- Two gripper jaws slide past each other, one on each side of this fixed rail.
- Datum: middle of its seat, X along the travel, Z up.
- Seat: M3 screws from below at x = ±12.5; 2 mm dowels at x = ±18, 3 mm proud.
- Jaw slides face it at y = ±2.5, with a 0.5 mm gap; their undersides are at z = 4.3. Between run crossed rollers, 2 mm, on the line z = 7.5, eight to a cage at 4 mm pitch. Each cage's middle travels from x = -3.25 to 3.25; it may creep 0.75 mm more, and must not leave the rail.
- On the axis below: a pinion 9.4 mm across, up to z = 4.1, and a bearing's 14 mm outer ring at z = 0, which must be kept from rising.
- Racks pass at |y| = 3.7, z = 0.3 to 4.3. The jaws bridge over at z = 13.
- A side load on a jaw presses this rail with up to 433 N along Y.
- Greased once; 1,500 a year.

Rollers need a hard, ground track, while the seat needs threads. 100Cr6 gives both: milled soft, induction-hardened only along the two raceways, then ground there and on the seat.

The gaps fix the upper part at 4 mm thick. A 90 degree vee 1.16 mm deep runs down each side, with a slit at its root for the grinding wheel. That leaves a web of about 1.4 mm.

Below, a foot 6.6 mm wide and 3.8 high gives the M3 threads some width and clears each rack by 0.4 mm. An arch 12 mm wide and 4.6 high spans the pinion, 0.5 mm above it. The foot resumes 6 mm from the axis, so it overlaps the 14 mm ring by 1 mm at each side and holds it down.

The rail is 43 mm long. Cross holes of 1.55 mm at x = ±19.75 take 1.5 mm pins, which end each raceway where the cage has crept its 0.75 mm.

CAD program (OpenSCAD, mm):

```openscad
// Centre rail.

$fn = 96;
eps = 0.01;

PITCH = 0.5;  // M3
DRILL_POINT = 140;
REAM_STOCK = 0.2;
REAM_RUN = 0.6;
LEAD_IN = 0.3;
DOWEL_D = 2;
DOWEL_L = 6;
DOWEL_SLIP = 0.02;
DOWEL_ROOM = DOWEL_L / 2 + 0.3;
RIDGE_TOP = 7;
ROLLER_Z = 14.5;
ROLLER_D = 2;
ROLLER_PITCH = 4;
ROLLERS = 8;
ROLLER_GAP = 0.5;
VEE = ROLLER_D / sqrt(2) - ROLLER_GAP / 2;
VEE_SLIT = 0.5;
VEE_RELIEF = 0.15;  // run-out for the grinding wheel
RAIL_L = 43;
CENTRE_RAIL_H = 11.5;
FOOT_W = 6.6;
FOOT_H = 3.8;
RAIL_SCREWS = 25;
RAIL_PINS = 36;
ARCH_W = 12;
ARCH_H = 4.6;
ARCH_R = 2.5;
// a pin closes each end of each fixed raceway, and lets a cage creep so far
ROLLER_STOP_D = 1.5;
ROLLER_STOP_HOLE = 1.55;
CREEP = 0.75;
OPENING = 26;
STROKE = OPENING / 2;
LANE_Y = 6;
SLIDE_W = 7;
CENTRE_RAIL_T = 2 * (LANE_Y - SLIDE_W / 2 - ROLLER_GAP);
CAGE_X = STROKE / 4;  // a cage runs half the stroke, about the middle of the rails
RACEWAY_L = 2 * (CAGE_X + CREEP) + (ROLLERS - 1) * ROLLER_PITCH + ROLLER_D;
ROLLER_STOPS = RACEWAY_L + ROLLER_STOP_D;

// Two places, a pitch apart about the middle.
function pair(pitch) = [-pitch / 2, pitch / 2];

// A hole up from z = 0, with a narrower core that ends in a drill's point.
module stepped_hole(d, deep, core_d, core_deep) {
    tip = core_d / 2 / tan(DRILL_POINT / 2);
    translate([0, 0, -eps])
        cylinder(d = d, h = deep + eps);
    rotate_extrude()
        polygon([[0, 0], [core_d / 2, 0], [core_d / 2, core_deep], [0, core_deep + tip]]);
}

module blind_thread(size, deep) {
    stepped_hole(size, deep, size - PITCH, deep + 1.6 * PITCH);
}

module blind_dowel_hole(d, deep) {
    stepped_hole(d, deep, round(10 * (d - REAM_STOCK)) / 10, deep + REAM_RUN);
    // chamfered mouth
    translate([0, 0, -eps])
        cylinder(r1 = d / 2 + LEAD_IN + eps, r2 = d / 2, h = LEAD_IN + eps);
}

// A 90 degree raceway along X in the face on the given side, with a slit at its root.
module vee_groove(side, z, length) {
    half = [
        [-eps, VEE + eps],
        [VEE - VEE_SLIT / 2, VEE_SLIT / 2],
        [VEE + VEE_RELIEF, VEE_SLIT / 2]
    ];
    corners = concat(half, [for (i = [2:-1:0]) [half[i][0], -half[i][1]]]);
    rotate([90, 0, 90])
        linear_extrude(length + 2 * eps, center = true)
            polygon([for (c = corners) [side * (CENTRE_RAIL_T / 2 - c[0]), z + c[1]]]);
}

// Seen from the front: room for the pinion. The foot beside it stops the bearing's outer ring.
module centre_rail_arch() {
    offset(r = ARCH_R)
        square([ARCH_W - 2 * ARCH_R, 2 * (ARCH_H - ARCH_R)], center = true);
}

roller_z = ROLLER_Z - RIDGE_TOP;

difference() {
    union() {
        translate([-RAIL_L / 2, -CENTRE_RAIL_T / 2, 0])
            cube([RAIL_L, CENTRE_RAIL_T, CENTRE_RAIL_H]);
        translate([-RAIL_L / 2, -FOOT_W / 2, 0])
            cube([RAIL_L, FOOT_W, FOOT_H]);
    }
    rotate([90, 0, 0])
        linear_extrude(FOOT_W + 2 * eps, center = true)
            centre_rail_arch();
    for (side = [1, -1])
        vee_groove(side, roller_z, RAIL_L);
    for (x = pair(ROLLER_STOPS))
        translate([x, 0, roller_z])
            rotate([90, 0, 0])
                cylinder(d = ROLLER_STOP_HOLE, h = CENTRE_RAIL_T + 2 * eps, center = true);
    for (x = pair(RAIL_SCREWS))
        translate([x, 0, 0])
            blind_thread(3, FOOT_H);
    for (x = pair(RAIL_PINS))
        translate([x, 0, 0])
            blind_dowel_hole(DOWEL_D + DOWEL_SLIP, DOWEL_ROOM);
}
```
